In a touch-started mixer, the motor hangs from this piece, which sinks 1.5 mm on two springs when a tube is pressed on. Datum: motor axis, and the motor's mounting face as z = 0, z upward.

Requirements, mm:
- Motor below, 42 square: pilot 22 across and 2 high, M3 threads on a 31 square.
- A rotating nose, 18 across, reaches down to z 3.
- Guide screws at x = ±43: 10 shoulders stop at z 0, M8 threads pass up 13 into hexagon pillars, which need at least 8 of thread.
- Springs, 22 outside, push up at z 0 round each guide.
- A microswitch hangs by two M3 screws at x = ±6.5, z = -12, against a vertical face at y = -36.
- A press of 30 N, 47 off the axis in y, is held by the right guide alone. Twist should stay below that guide's own play of 0.08°.
- 3,000 a year; indoor air, 5 to 40 °C.

The twist limit sets the thickness. The press gives 30 x 47 = 1,410 N·mm over the 43 mm to the right guide. Counted without the motor's stiffening, steel 30 mm wide and 4 mm thick twists by about 0.07°; at 3 mm the same cautious sum gives 0.17°. A 4 mm plate also leaves 9 mm of the M8 thread for the pillar.

All the features lie in one plane except the switch's face, so S235 is laser cut and bent once, with no press tool. The outline is 52 mm wide round the motor and narrows to 18 mm at the ends, which still backs the springs.

The centre hole is 22.3 mm: it locates the pilot and clears the nose.

The switch's tab is 22 mm wide and bends down at a radius of 4 mm, one thickness. The bend starts 2 mm outside the plate's edge, so no relief cuts are needed. The two M3 holes are tapped in the tab, which saves nuts behind it.

The model, in CadQuery:

```python
"""Motor plate."""

import cadquery as cq

PLATE_Z, PLATE_T, BEND_R = 64, 4, 4
PLATE = [(-25, -26), (25, -26), (54, -9), (54, 9), (25, 26), (-25, 26), (-54, 9), (-54, -9)]
TAB_W, TAB_Y, TAB_H = 22, -32, 17  # the tab's inner face, and its depth under the plate
GUIDE_X = 43
GUIDE_THREAD = 8
GUIDES = [(GUIDE_X, 0), (-GUIDE_X, 0)]
PILOT_D = 22
MOTOR_HOLES = [(x, y) for x in (-15.5, 15.5) for y in (-15.5, 15.5)]  # NEMA 17 face
SWITCH_Z = 52
SWITCH_HOLES = (-6.5, 6.5)

plate = (
    cq.Workplane("XY")
    .polyline(PLATE).close()
    .extrude(PLATE_T)
    .edges("|Z").fillet(6)
    .faces(">Z").workplane(origin=(0, 0, 0))
    .hole(PILOT_D + 0.3)
    .pushPoints(MOTOR_HOLES).hole(3.5)
    .pushPoints(GUIDES).hole(GUIDE_THREAD + 0.4)
)

# tab for the touch switch
tab = (
    cq.Workplane("YZ")
    .moveTo(PLATE[0][1], 0)
    .lineTo(TAB_Y + BEND_R, 0)
    .tangentArcPoint((TAB_Y, -BEND_R), relative=False)
    .lineTo(TAB_Y, -TAB_H)
    .lineTo(TAB_Y - PLATE_T, -TAB_H)
    .lineTo(TAB_Y - PLATE_T, -BEND_R)
    .tangentArcPoint((TAB_Y + BEND_R, PLATE_T), relative=False)
    .lineTo(PLATE[0][1], PLATE_T)
    .close()
    .extrude(TAB_W / 2, both=True)
)
switch_holes = (
    cq.Workplane("XZ", origin=(0, TAB_Y, 0))
    .pushPoints([(x, SWITCH_Z - PLATE_Z) for x in SWITCH_HOLES])
    .circle(3 / 2)
    .extrude(PLATE_T)
)

result = plate.union(tab).cut(switch_holes)
```
